Housing for a belt drive that passes through the wall of a sealed robot hull. The wall's outer face is z = 0, outward positive; x points along the hull toward the driven wheel, 8° off the belt; mm.

- Wall: 10 thick, slot 46 high and 50 long, M5 threads right through at (−21, ±29). The housing must slide ±2 in x to tension the belt, lock there, and stay watertight.
- Gearmotor, inside: face at z = −19, 25 mm pilot, four M4 on a 32 mm circle.
- Pulley shaft: sealed bearings 30×42×7 (6806-2RS) at z = −6 to 1 and 14 to 21, kept from moving along the shaft.
- Ring-shaped angle sensor, 42 across, from z = −14 to −6, with a cable into the hull.
- Belt pull: 800 N at z = 30. Torque: 20 N m.
- The pulley's head begins at z = 22. A moving track passes 37.8 mm below the axis.
- Mud outside. 80 a year.

Bearings and gearmotor must share one axis, so one piece of 6061 holds both. It is turned, and its ears and slots are milled.

A 42.01 mm bore runs from the front down to a 5 mm floor. It takes the sensor and both bearings, and the floor centres the gearmotor on its pilot. The belt's 800 N loads the outer bearing with 1.3 kN, which passes into the wall through a 10 mm flange.

The 45.94 mm tail slides in the wall's slot. Two ears have slots for the M5 clamps and M4 threads for jack screws, which draw the housing back against the belt. The ears reach 34.5 mm from the axis and so clear the track.

A face groove takes a 54 × 2 mm O-ring. At full travel the slot's end comes to 27 mm from the axis, right at the ring's inner edge, so there is none to spare. A radial M4 screw secures the bearings through a spacer, and a notch in the tail lets the sensor's cable out.

The O-ring seals only the flange. The clamps' threads pass through the wall outside it, and the M4 thread leads into the bore and so by the notch into the hull: dry, all three would let water in. The clamps have nylon patches to hold them and a thread sealant that doesn't set, so that they can still be loosened to tension the belt. The M4 screw is set in thread lock, which seals it too; its threads must be free of grease.

On the shaft there are only the bearings' rubber seals, which keep out splashes but not standing water, so the 13 mm between the bearings is packed full of waterproof grease as they go onto the shaft. The outer bearing's outer ring slides in the bore, so it is greased too, against water that creeps round it. The packing comes out with the pulley, shut in between the bearings, and is renewed when they are.

The model, in CadQuery:

```python
"""Drive boss."""

import math
import cadquery as cq

BELT_TAKE_UP = 2
THIN_OUTSIDE = 42
CLEAR = {3: 3.4, 4: 4.5, 5: 5.5}
SINK = {3: 6.72, 4: 8.96, 5: 11.2}  # ISO 10642
LEAD_IN, SLIP, PRESS = 0.5, 0.03, 0.02
PANEL_W = 133
PANEL_T = 10
PANEL_FACE_W = PANEL_W + PANEL_T
FLIPPER_MOTOR_PILOT, FLIPPER_MOTOR_CIRCLE = 25, 32
FLIPPER_MOTOR_W = 124
BOSS_D, BOSS_T, BOSS_NOSE_D, BOSS_END_W = 63, 10, 47, 164
BOSS_SCREW, BOSS_EAR_R = (-21, 29), 5.5  # the ears are there to take up the belt
BOSS_TAIL, BOSS_FLOOR_W, BOSS_JACK_W, CABLE_NOTCH = 46, 129, 149, (4, 8, 20)  # notch: width, depth, inner radius
O_RING_GROOVE = (26.9, 29.6, 1.5)
BOSS_FILLET = 3.5
OVERRUN = 1  # the side holes' cutters start this far outside

BOSS_BACK, BOSS_FLOOR, BOSS_FRONT, BOSS_JACK = (w - PANEL_FACE_W for w in (FLIPPER_MOTOR_W, BOSS_FLOOR_W, BOSS_END_W, BOSS_JACK_W))
BOSS_EARS = [(BOSS_SCREW[0], j * BOSS_SCREW[1]) for j in (-1, 1)]
BOSS_EAR_X = BOSS_SCREW[0] - BELT_TAKE_UP - CLEAR[5] / 2 - 6


def blend(x, y, side):
    """Where the fillet between the disc and an ear's round end at x, y touches the disc and the ear."""
    to_disc, to_ear = BOSS_D / 2 + BOSS_FILLET, BOSS_EAR_R + BOSS_FILLET
    reach = math.hypot(x, y)
    a = math.atan2(y, x) + side * math.acos((to_disc**2 + reach**2 - to_ear**2) / (2 * to_disc * reach))
    cx, cy = to_disc * math.cos(a), to_disc * math.sin(a)
    on_disc = (BOSS_D / 2 * math.cos(a), BOSS_D / 2 * math.sin(a))
    on_ear = (x + (cx - x) * BOSS_EAR_R / to_ear, y + (cy - y) * BOSS_EAR_R / to_ear)
    return on_disc, on_ear


def opposite(point):
    return (point[0], -point[1])


# flange with its two ears
ear_left, ear_right, ear_y = BOSS_EAR_X + BOSS_EAR_R, BOSS_SCREW[0] + BELT_TAKE_UP, BOSS_SCREW[1]
ear_top = ear_y + BOSS_EAR_R
left_disc, left_ear = blend(ear_left, ear_y, 1)
right_disc, right_ear = blend(ear_right, ear_y, -1)
flange = (
    cq.Workplane("XY")
    .moveTo(*opposite(left_disc))
    .threePointArc((-BOSS_D / 2, 0), left_disc)
    .tangentArcPoint(left_ear, relative=False)
    .tangentArcPoint((ear_left, ear_top), relative=False)
    .lineTo(ear_right, ear_top)
    .tangentArcPoint(right_ear, relative=False)
    .tangentArcPoint(right_disc, relative=False)
    .threePointArc((BOSS_D / 2, 0), opposite(right_disc))
    .tangentArcPoint(opposite(right_ear), relative=False)
    .tangentArcPoint((ear_right, -ear_top), relative=False)
    .lineTo(ear_left, -ear_top)
    .tangentArcPoint(opposite(left_ear), relative=False)
    .tangentArcPoint(opposite(left_disc), relative=False)
    .close()
    .extrude(BOSS_T)
)

nose = cq.Workplane("XY").circle(BOSS_NOSE_D / 2).extrude(BOSS_FRONT)
tail = (
    cq.Workplane("XY", origin=(0, 0, BOSS_BACK))
    .circle(BOSS_TAIL / 2 - SLIP)
    .extrude(-BOSS_BACK)
    .faces("<Z")
    .edges()
    .chamfer(0.3)
)

# bearings, packed with waterproof grease between the two, and gearmotor pilot
bearing_r, pilot_r = (THIN_OUTSIDE + PRESS / 2) / 2, FLIPPER_MOTOR_PILOT / 2
bearings = cq.Workplane("XY", origin=(0, 0, BOSS_FLOOR)).circle(bearing_r).extrude(BOSS_FRONT - BOSS_FLOOR)
pilot = cq.Workplane("XY", origin=(0, 0, BOSS_BACK)).circle(pilot_r).extrude(BOSS_FLOOR - BOSS_BACK)


def has_lead_in(edge):
    """The mouth of the bearing seat and both ends of the pilot."""
    if edge.geomType() != "CIRCLE":
        return False
    at_mouth = abs(edge.radius() - bearing_r) < 1e-3 and edge.Center().z > BOSS_T
    return at_mouth or abs(edge.radius() - pilot_r) < 1e-3


boss = flange.union(nose).union(tail).cut(bearings).cut(pilot)
boss = boss.edges().filter(has_lead_in).chamfer(LEAD_IN)

groove = cq.Workplane("XY").circle(O_RING_GROOVE[1]).circle(O_RING_GROOVE[0]).extrude(O_RING_GROOVE[2])
ear_slots = cq.Workplane("XY").pushPoints(BOSS_EARS).slot2D(2 * BELT_TAKE_UP + CLEAR[5], CLEAR[5]).extrude(BOSS_T)
width, depth, inside = CABLE_NOTCH
notch = cq.Workplane("XY", origin=(-inside - width, 0, BOSS_BACK)).slot2D(2 * width, width).extrude(depth)

jack_screws = (
    cq.Workplane("YZ", origin=(BOSS_EAR_X - OVERRUN, 0, 0))
    .pushPoints([(y, BOSS_JACK) for _, y in BOSS_EARS])
    .circle(4 / 2)
    .extrude(BOSS_SCREW[0] - BELT_TAKE_UP - BOSS_EAR_X + OVERRUN)
)
spacer_screw = (
    cq.Workplane("YZ", origin=(-BOSS_D / 2 - OVERRUN, 0, BOSS_JACK))
    .circle(4 / 2)
    .extrude((BOSS_D - THIN_OUTSIDE) / 2 + 0.5 + OVERRUN)  # thread lock seals it
)

boss = boss.cut(groove).cut(ear_slots).cut(notch).cut(jack_screws).cut(spacer_screw)

# gearmotor screws
boss = (
    boss.copyWorkplane(cq.Workplane("XY", origin=(0, 0, BOSS_FLOOR)))
    .polarArray(FLIPPER_MOTOR_CIRCLE / 2, 45, 360, 4)
    .cskHole(CLEAR[4], SINK[4], 90)
)

result = boss
```
